Please design the removable right wing of a 4.2 kg flying wing. In a 4 g pull-up it lifts 54 N. Stations run aft from the nose, x outward from the centre line, heights from the chord plane; mm.

- Root rib: outer face x 206, stations 256 to 686, 46 thick.
- In the root rib: an M5 T-nut at station 340, its 15 flange on the outer face, for the screw that holds the wing to the body; and a 24 x 8 plug at station 505, reaching to x 217, for the servo's lead.
- Joiner sleeves: 13 and 11 diameter at stations 450 and 560, to x 450.
- Spar: 8 diameter, from (373, 463) to (950, 700). Two 133 x 24 x 3 ribs at x 379 and 445 tie it to the sleeves.
- Elevon: x 498 to 920, hinged along the top skin from station 617, swept 19°, ±20°. Its lower corners swing 2.6 sideways.
- Servo: 30 x 29 x 13, shaft 52 ahead of the hinge and 141 along it; its 20 arm works above the skin.
- Tip rib: 3 mm plywood, inner face at x 1027, height 38, canted 78°, stations 701 to 862, 17 thick. The winglet sits on its outer face, on two 3 mm dowels that pass through the rib.

A separate cover closes the underside. 1,000 a year.

The tubes and ribs carry the bending, so the wing itself only has to hold its shape and pass air load to them. EPO foam does that at low mass, steam-chest moulded and parted along the chord.

Seats for sleeves, spar, ribs and servo all open downward into one recess that reaches up to the chord plane. Sleeves, spar and ribs drop in from below, the cover closes over them, and the servo then goes in through an opening in the cover. Ahead of the elevon's bay, the upper skin is broken only by the servo arm's slot and a shallow seat for the hinge tape.

The section is reflexed for a tailless aircraft. It thins from 46 mm at the root to 17 at the winglet, with 2° of washout so the tips stall last. The trailing edge is 4 mm thick, which beads can fill. A 48 mm bend turns the tip up to meet the winglet without a corner. The elevon's bay stands 4 mm clear at each end, 1.4 mm more than the corners swing. Dowel holes, 12 mm deep, are drilled in a jig because they slant to the mould's pull.

The part in CadQuery (millimetres):

```python
"""Right wing."""

import math
import cadquery as cq

DRAFT = 2
GLUE = 0.1  # play of a glued seat
PLY = 3
Z_WING = 90  # chord plane above the belly
JOINT_X = 203
BODY_X, ROOT_X = JOINT_X - PLY, JOINT_X + PLY
ROOT_LE, ROOT_TE, SWEEP = 256, 686, 27.5
TRAILING = [(160, ROOT_TE), (260, ROOT_TE), (320, 689), (380, 696), (440, 707), (500, 721), (560, 736.5), (980, 845)]
ROOT_THICK, TIP_THICK, CAMBER, WASHOUT = 46, 20, 0.015, 2  # reflexed section
EDGE = 4  # thickness of the trailing edge
CHORD = (0, 0.004, 0.018, 0.045, 0.09, 0.15, 0.23, 0.33, 0.45, 0.58, 0.7, 0.81, 0.9, 0.96, 1)
TIP_X, TIP_R, CANT = 980, 48, 78
WING_CUTS = (165, 206, 250, 300, 350, 400, 450, 500, 560, 630, 700, 770, 835, 885, 922, 948, 966, TIP_X)
BEND = [(13, 667, 848, 20), (26, 673, 851, 19.5), (39, 680, 854, 19), (52, 687, 856, 18.5), (65, 694, 859, 18), (CANT, 701, 862, 17)]
DOWEL_D = 3
DOWEL_IN = 12
DOWELS = (765, 800)
JOINERS = [(450, 12, 10), (560, 10, 8)]
JOINER_LONG = 900
SLEEVE_WALL = 0.5
SLEEVE_LONG = JOINER_LONG / 2 - JOINT_X + 0.3  # the joiner floats between the foam at the sleeves' ends
SPAR = [(373, 463), (950, 700)]
SPAR_D = 8
SPAR_RIBS, SPAR_RIB = (379, 445), [(438, -10), (571, -8.5), (571, 12), (438, 14)]  # two ribs tie the spar to both sleeves
LOCK_AT = 340
LOCK_LONG = 130
LOCK_SLEEVE = (8, 6, 121)
LOCK_WASHER = (15, 5.3, 1.2)  # ISO 7093: the screw clamps sleeve, washer and both root ribs against the T-nut
LOCK_X = BODY_X - LOCK_WASHER[2] - LOCK_SLEEVE[2]
T_NUT = (15, 6.4, 4, 1.2)
PLUG_AT, PLUG_W, PLUG_H, PLUG_LONG = 505, 24, 8, 14  # MPX six-pin plug
SPAR_COVER = [(ROOT_X - 4, 326), (226, 326), (262, 432), (466, 432), (492, 496), (964, 690), (964, 721), (700, 614), (680, 651),
              (585, 622), (520, 578), (ROOT_X - 4, 578)]
LEAD_AT, LEAD_GROOVE = 536, 8
LEAD_WAY = [(ROOT_X, PLUG_AT), (240, PLUG_AT), (360, LEAD_AT), (470, LEAD_AT), (570, 574)]
ELEVON_X = (498, 920)
HINGE_AT = 617
HINGE_SWEEP = 19
END_GAP = 4
HINGE_GAP = 2
TAPE_W = 24
TAPE_SUNK = 0.5
LINK_X = 141
SERVO_AT = (52, -13.5)
SERVO, SERVO_FRONT, SERVO_NECK = (30, 29, 13), 22, 5
SERVO_LUGS, SERVO_LUGS_AT = (2, 37, 11), 7  # behind the case's output face
ARM_SLOT = (7, 36)
SERVO_PLUG, PLUG_ROOM = (82, 64), (36, 14)


def at(x, station, z=Z_WING):
    return cq.Vector(x, -station, z)


def rectangle(size):
    return [(i * size[0] / 2, j * size[1] / 2) for i, j in ((-1, -1), (1, -1), (1, 1), (-1, 1))]


def along(rows, x):
    """The rows' values at x, on smooth curves that never overshoot them."""
    k = min(max(sum(r[0] <= x for r in rows) - 1, 0), len(rows) - 2)
    step, out = rows[k + 1][0] - rows[k][0], []
    t = (x - rows[k][0]) / step
    for c in range(1, len(rows[0])):
        rate = [(b[c] - a[c]) / (b[0] - a[0]) for a, b in zip(rows, rows[1:])]
        slope = [rate[0], *(2 * p * q / (p + q) if p * q > 0 else 0 for p, q in zip(rate, rate[1:])), rate[-1]]
        out.append((1 - t) ** 2 * ((1 + 2 * t) * rows[k][c] + t * step * slope[k])
                   + t * t * ((3 - 2 * t) * rows[k + 1][c] + (t - 1) * step * slope[k + 1]))
    return out if len(out) > 1 else out[0]


def plan(corners, radius=0, play=0):
    """An outline in plan, with round corners."""
    points = [(x, -s) for x, s in corners]
    turn = sum(a[0] * b[1] - a[1] * b[0] for a, b in zip(points, points[1:] + points[:1]))
    outline = cq.Wire.makePolygon([cq.Vector(*p) for p in (points if turn > 0 else points[::-1])], close=True)
    if radius:
        outline = outline.fillet2D(radius, outline.Vertices())
    if play:
        outline = outline.offset2D(play, "intersection")[0]
    return outline


def pocket(outline, floor, depth, draft=DRAFT, place=cq.Plane.XY()):
    """A drafted room that opens upward from its floor, or downward if depth is negative."""
    if draft:
        mouth = outline.offset2D(abs(depth) * math.tan(math.radians(draft)), "intersection")[0]
        room = cq.Solid.makeLoft([outline, mouth.translate(cq.Vector(0, 0, depth))])
    else:
        room = cq.Solid.extrudeLinear(outline, [], cq.Vector(0, 0, depth))
    return room.moved(cq.Location(place) * cq.Location(cq.Vector(0, 0, floor)))


def tile(size, radius, x=0, y=0):
    return plan([(x + u, v - y) for u, v in rectangle(size)], radius)


def bar(start, end, d):
    return cq.Solid.makeCylinder(d / 2, (end - start).Length, start, end - start)


def half_thickness(t):
    return 5 * (0.2969 * math.sqrt(t) - 0.126 * t - 0.3516 * t ** 2 + 0.2843 * t ** 3 - 0.1036 * t ** 4)


def aerofoil(t, side, chord, thick, twist):
    """Height of the upper (1) or lower (-1) surface at the share t of the chord."""
    middle = CAMBER * 8.7 * t * (1 - t) * (0.85 - t) + math.tan(math.radians(twist)) * (t - 0.3)
    return chord * middle + side * ((thick - 0.3 * EDGE) * half_thickness(t) + EDGE * t / 2)


ROUND_THE_NOSE = [(t, 1) for t in CHORD[::-1]] + [(t, -1) for t in CHORD[1:]]


def cut_at(x, angle=0):
    """The plane of a section (station, height): at x, or so far round the tip's bend that starts there."""
    a = math.radians(angle)
    return cq.Plane((x + TIP_R * math.sin(a), 0, Z_WING + TIP_R * (1 - math.cos(a))), (0, -1, 0), (-math.cos(a), 0, -math.sin(a)))


def wing_row(x):
    """Leading station, trailing station, thickness and twist."""
    out = (x - JOINT_X) / (TIP_X - JOINT_X)
    nose = ROOT_LE + (x - JOINT_X) * math.tan(math.radians(SWEEP))
    return nose, along(TRAILING, x), ROOT_THICK + (TIP_THICK - ROOT_THICK) * out, WASHOUT * out


def wing_section(place, nose, tail, thick, twist):
    points = [place.toWorldCoords((nose + t * (tail - nose), aerofoil(t, side, tail - nose, thick, twist), 0))
              for t, side in ROUND_THE_NOSE]
    curve = cq.Edge.makeSpline(points, parameters=[1 - side * math.sqrt(t) for t, side in ROUND_THE_NOSE])
    return cq.Wire.assembleEdges([curve, cq.Edge.makeLine(points[-1], points[0])])


def on_wing(x, station, side):
    nose, tail, thick, twist = wing_row(x)
    return at(x, station, Z_WING + aerofoil((station - nose) / (tail - nose), side, tail - nose, thick, twist))


def wing_normal(x, station, side):
    return (on_wing(x, station + 5, side) - on_wing(x, station - 5, side)).cross(
        on_wing(x + 5, station, side) - on_wing(x - 5, station, side)).normalized()


WING_ROWS = [(cut_at(x), *wing_row(x)) for x in WING_CUTS] + [(cut_at(TIP_X, a), *row, WASHOUT) for a, *row in BEND]
TIP_ROW = WING_ROWS[-1][1:]


def wing_panel():
    skin = cq.Solid.makeLoft([wing_section(*row) for row in WING_ROWS])
    return skin.intersect(cq.Solid.makeBox(1000, 1000, 300, at(ROOT_X, 1000, 0)))


def hinge_frame():
    inner, outer = (on_wing(x, HINGE_AT + (x - ELEVON_X[0]) * math.tan(math.radians(HINGE_SWEEP)), 1) for x in ELEVON_X)
    line, middle = (outer - inner).normalized(), (inner + outer) * 0.5
    up = wing_normal(middle.x, -middle.y, 1)
    up = (up - line * up.dot(line)).normalized()
    return cq.Plane(inner - up * TAPE_SUNK, line, up)


HINGE = hinge_frame()
HINGE_LONG = (ELEVON_X[1] - ELEVON_X[0]) / HINGE.xDir.x
TIP = cut_at(TIP_X, CANT)
DOWEL_AT = [(s, aerofoil((s - TIP_ROW[0]) / (TIP_ROW[1] - TIP_ROW[0]), 0, TIP_ROW[1] - TIP_ROW[0], 0, WASHOUT)) for s in DOWELS]
SLEEVE_D = [d + 2 * SLEEVE_WALL for _, d, _ in JOINERS]


def hinge_zone(gap, ahead, top):
    """The room behind the hinge line, between the elevon's ends."""
    span = cq.Solid.makeBox(ELEVON_X[1] - ELEVON_X[0] + 2 * gap, 2000, 1000, at(ELEVON_X[0] - gap, 2000, -400))
    return (
        cq.Workplane(cq.Plane(HINGE.origin, HINGE.yDir, HINGE.xDir))
        .polyline([(ahead, top), (-115, top), (-125, -45), (ahead, -45)])
        .close()
        .extrude(2 * HINGE_LONG, both=True)
        .intersect(cq.Workplane(obj=span))
        .val()
    )


def tape_corners():
    """Its ends run fore and aft, like the elevon's."""
    skew = TAPE_W / 2 * math.tan(math.radians(HINGE_SWEEP))
    return [(x - side * skew, side * TAPE_W / 2) for x, side in ((0, -1), (HINGE_LONG, -1), (HINGE_LONG, 1), (0, 1))]


def tape_seat():
    return pocket(plan([(x, -y) for x, y in tape_corners()], play=4 * GLUE), 0, 12, place=HINGE)


def cover_zone():
    return pocket(plan(SPAR_COVER, 3), Z_WING, -30)


def spar_rib_outline(play=0):
    return plan([(s, -z) for s, z in SPAR_RIB], 5, play)


def wing_channels():
    """Seats that the wing and its cover share."""
    start, end = (at(*p) for p in SPAR)
    run = (end - start).normalized()
    return [*(bar(at(JOINT_X, s), at(JOINT_X + SLEEVE_LONG, s), d + GLUE) for (s, _, _), d in zip(JOINERS, SLEEVE_D)),
            bar(start - run * 0.5, end + run * 0.5, SPAR_D + GLUE),
            *(pocket(spar_rib_outline(GLUE), -PLY / 2 - GLUE, PLY + 2 * GLUE, draft=0, place=cut_at(x)) for x in SPAR_RIBS),
            bar(at(JOINT_X, LOCK_AT), at(LOCK_X + LOCK_LONG + 2, LOCK_AT), T_NUT[0] + 1),
            cq.Solid.makeBox(2 * PLUG_LONG, PLUG_W + 2, PLUG_H + 2, at(JOINT_X, PLUG_AT + PLUG_W / 2 + 1, Z_WING - PLUG_H / 2 - 1))]


def servo_pockets():
    """A snug seat for the servo's case with slots for its lugs, and rooms for its arm and its plug."""
    face, middle, roof = LINK_X - SERVO_NECK, SERVO_AT[0] + SERVO_FRONT - SERVO[1] / 2, SERVO_AT[1] + SERVO[2] / 2
    seats = (tile((SERVO[0] + 2 * GLUE, SERVO[1] + 2 * GLUE), 0, face - SERVO[0] / 2, middle),
             tile((SERVO_LUGS[0] + 4 * GLUE, SERVO_LUGS[1] + 4 * GLUE), 0, face - SERVO_LUGS_AT, middle))
    rooms = tile((2 * SERVO_NECK, ARM_SLOT[1] + 1), 1, LINK_X, SERVO_AT[0] + 2), tile(PLUG_ROOM, 2, SERVO_PLUG[0] + 12, SERVO_PLUG[1])
    return [*(pocket(seat, roof, -35, draft=0.5, place=HINGE) for seat in seats),
            *(pocket(room, roof, -35, place=HINGE) for room in rooms)]


def wing_rooms():
    exit_ = HINGE.toWorldCoords((*SERVO_PLUG, 0))
    way = [*LEAD_WAY, (exit_.x, -exit_.y)]
    groove = [(x, s - LEAD_GROOVE / 2) for x, s in way] + [(x, s + LEAD_GROOVE / 2) for x, s in way[::-1]]
    return [cover_zone(), *wing_channels(), pocket(plan(groove), Z_WING + LEAD_GROOVE, -20), *servo_pockets(),
            pocket(tile((PLUG_ROOM[0], LEAD_GROOVE + 2), 2, SERVO_PLUG[0] - 12, SERVO_PLUG[1]), SERVO_AT[1] + SERVO[2] / 2, -35, place=HINGE),  # the lead rises to the plug
            pocket(tile(ARM_SLOT, 3, LINK_X, SERVO_AT[0] + 2), 4, -30, draft=0, place=HINGE),
            hinge_zone(END_GAP, HINGE_GAP / 2, 3)]


def dowel_holes(place, depth):
    return [bar(place.toWorldCoords((*p, depth)), place.toWorldCoords((*p, -60)), DOWEL_D + GLUE) for p in DOWEL_AT]


def make_right_wing():
    wing = wing_panel().cut(tape_seat()).clean()
    wing = wing.cut(*wing_rooms()).clean()
    wing = wing.cut(*dowel_holes(TIP, DOWEL_IN)).clean()
    return cq.Workplane(obj=wing)


result = make_right_wing()
```
